- Where a drone's wing spar bends 24° to follow the sweep, its bending load tries to twist it. This rib carries the twist to a second spar behind.
- Datum: the rear face of the wing spar, y = 0 aft; z from the ground.
- Wing spar: a 2 mm aluminium web ahead of the datum.
- Second spar: a 2 mm aluminium web with its front face at y = 114.
- The servo's lead, 3 mm thick, crosses the rib at y = 87, z = 237.
- The skins' inner faces lie at about z = 218 and 254.5 in front, and 221.5 and 255.5 at the rear. Their glue needs 1 mm.
- Load: 17 N m of twist at the wing spar, which is about 145 N up or down at the second spar. The 12 kg drone gives about half of that at 2 g.
- 120 a year, the same for both wings.

The front joint decides this part. It must pass 17 N m into a thin web, and glue on a plate's edge would peel. I use two M3 screws 20 mm apart, so each sees about 850 N, or 170 MPa on the thread's stress area.

The screws run into the rib's front edge, and that sets the thickness: 6 mm plate leaves 1.5 mm beside an M3 thread. The threads are 10 mm deep. In 7075-T6 they hold; plywood would strip.

At the rear only a force is left, so a 12 mm high tenon through the second spar is enough, with glue.

The outline is laser-cut to follow the skins 1 mm inside, with a small pad above and below to gauge the glue. Two windows take out weight and leave rims of 4.5 mm; the servo's lead passes through the rear one. Half the 145 N bends each rim over a 43 mm window to about 80 MPa, far below yield.

The part in CadQuery (millimetres):

```python
"""Kink rib, drawn flat: x runs aft, with the wing spar's rear face at x = -15; y is the height above the ground, and z the thickness."""

import math
import cadquery as cq

HALF_SPAN = 1410
FOLD_X = 517  # the wings fold here
WALL = 0.9  # skins as formed from 1 mm sheet; the wings' come up to 0.2 thicker from 1.2 mm
BOND = 0.15  # glue line of printed strips, frames and ledges
BEAD, PAD_L, PAD_PLAY = 1, 12, 0.05  # elastic glue between skins and frame; the length and play of the pads that keep it so thick
LEADING_Y = [(0, -377), (40, -363), (80, -335), (120, -302), (160, -268), (200, -243), (250, -219), (350, -174), (517, -99), (800, 27), (1100, 161), (1410, 300)]
LEADING_Z = [(0, 238), (200, 239), (350, 237), (517, 233), (800, 226), (1000, 222), (1120, 221), (1220, 224), (1320, 230), (1410, 236)]
ROOT_TRAILING = (240, 120)
FOLD_TRAILING = (FOLD_X, 247)
KINK = (1151, 421)
RAKE = (1342, 375)
TIP = (HALF_SPAN, 300)
TRAILING_Z = [(0, 235), (120, 235), (240, 235), (350, 237), (517, 240), (800, 246), (1013, 249), (1151, 250), (1342, 247), (1410, 237)]
HALF_THICKNESS = [(0, 26), (150, 24), (350, 22), (517, 21), (800, 17), (1000, 14), (1151, 11), (1280, 6), (1360, 2), (1410, 0)]
CAMBER = 0.16  # of the half thickness, reflexed behind REFLEX of the chord
REFLEX = 0.8
MAIN_Y = -16
WEB_T = 2
STUB_Y = 100
KINK_RIB_X = 573.5
KINK_RIB_T = 6
KINK_SCREWS = (226, 246)


def fair(table):
    """A batten through a table of offsets: a natural cubic spline."""
    table = [(-a, b) for a, b in table[:0:-1]] + table
    a, b = zip(*table)
    h = [q - p for p, q in zip(a, a[1:])]
    lean, load = [0], [0]
    for i in range(1, len(h)):
        pivot = 2 * (h[i - 1] + h[i]) - h[i - 1] * lean[-1]
        load.append((6 * ((b[i + 1] - b[i]) / h[i] - (b[i] - b[i - 1]) / h[i - 1]) - h[i - 1] * load[-1]) / pivot)
        lean.append(h[i] / pivot)
    bend = [0] * len(a)
    for i in range(len(h) - 1, 0, -1):
        bend[i] = load[i] - lean[i] * bend[i + 1]

    def value(v):
        i = max((k for k in range(len(h)) if a[k] <= v), default=0)
        t = (v - a[i]) / h[i]
        return (1 - t) * b[i] + t * b[i + 1] + h[i] ** 2 / 6 * (((1 - t) ** 3 - 1 + t) * bend[i] + (t**3 - t) * bend[i + 1])

    return value


leading_y, leading_z, trailing_z, half_thickness = (fair(t) for t in (LEADING_Y, LEADING_Z, TRAILING_Z, HALF_THICKNESS))


def blend(a, b, radius):
    """The larger of a and b, with the corner rounded."""
    return max(a, b) + max(radius - abs(a - b), 0) ** 3 / (6 * radius**2)


def line_at(p, q, x):
    return p[1] + (q[1] - p[1]) * (x - p[0]) / (q[0] - p[0])


def trailing_y(x):
    """The trailing edge with its kinks eased: the sections are laid out to it."""
    y = blend(ROOT_TRAILING[1], line_at(ROOT_TRAILING, FOLD_TRAILING, x), 25)
    y = -blend(-y, -line_at(FOLD_TRAILING, KINK, x), 12)
    y = -blend(-y, -line_at(KINK, RAKE, x), 45)
    return -blend(-y, -line_at(RAKE, TIP, x) - 8, 25)


def nose_y(x):
    return leading_y(x) + WALL


def inside_z(x, y, side):
    """Height of the inner face of the upper (1) or lower (-1) skin of the outer wing."""
    s = max(y - nose_y(x), 0) / (trailing_y(x) - nose_y(x))
    t, ahead = half_thickness(x), max(1 - s, 0)
    middle = leading_z(x) + (trailing_z(x) - leading_z(x)) * s
    middle += CAMBER * t * 9.5 * s * ahead * (REFLEX - s)
    return middle + side * (2.85 * t * math.sqrt(s) * ahead**1.25 * (1 - (0.08 if side > 0 else 0.3) * math.exp(-s / 0.1)) + BOND * (0.3 + min(s, 1)))


def low(y, gap=BEAD):
    """Lowest that the rib may reach at a station, a gap short of the skin."""
    return max(inside_z(x, y, -1) for x in (KINK_RIB_X, KINK_RIB_X + KINK_RIB_T)) + gap


def high(y, gap=BEAD):
    """Highest that the rib may reach at a station, a gap short of the skin."""
    return min(inside_z(x, y, 1) for x in (KINK_RIB_X, KINK_RIB_X + KINK_RIB_T)) - gap


def spaced(a, b, steps):
    return [a + (b - a) * k / steps for k in range(steps + 1)]


def web(stations, low, high):
    """The plate between two lines of the skins."""
    under, over = ([cq.Vector(v, f(v)) for v in stations] for f in (low, high))
    outline = cq.Wire.assembleEdges([
        cq.Edge.makeSpline(under, parameters=stations),
        cq.Edge.makeLine(under[-1], over[-1]),
        cq.Edge.makeSpline(over, parameters=stations),
        cq.Edge.makeLine(over[0], under[0]),
    ])
    return cq.Workplane("XY").add(outline).toPending().extrude(KINK_RIB_T)


def lightening(a, b, rim):
    corners = [(a, low(a) + rim), (b, low(b) + rim), (b, high(b) - rim), (a, high(a) - rim)]
    radius = min(7, 0.42 * min(high(v) - low(v) - 2 * rim for v in (a, b)))
    hole = cq.Sketch().polygon([*corners, corners[0]]).vertices().fillet(radius)
    return cq.Workplane("XY").placeSketch(hole).extrude(KINK_RIB_T)


def pad(edge, side, v, length=PAD_L):
    """A tooth on the upper (1) or lower (-1) edge of a web; the skin seats on it."""
    seat = lambda a: edge(a, PAD_PLAY)
    return web(spaced(v - length / 2, v + length / 2, 3), *(lambda a: seat(a) - side * 4, seat)[::side])


DRAG_TENON = (231, 243)
KINK_FRONT, KINK_TAP = MAIN_Y + WEB_T / 2, 10

rear = STUB_Y - WEB_T / 2
tenon = (
    cq.Workplane("XY")
    .box(2 + WEB_T, DRAG_TENON[1] - DRAG_TENON[0], KINK_RIB_T, centered=False)
    .translate((rear - 2, DRAG_TENON[0], 0))
)
piece = (
    web(spaced(KINK_FRONT, rear, 8), low, high)
    .union(tenon)
    .union(pad(low, -1, 47.5))
    .union(pad(high, 1, 47.5))
)
for a, b in ((2, 45), (50, 93)):
    piece = piece.cut(lightening(a, b, 4.5))

for d, depth in ((3, KINK_TAP), (2.5, KINK_TAP + 2)):
    piece = piece.cut(
        cq.Workplane("YZ", origin=(KINK_FRONT, 0, 0))
        .pushPoints([(z, KINK_RIB_T / 2) for z in KINK_SCREWS])
        .circle(d / 2)
        .extrude(depth)
    )

result = piece
```
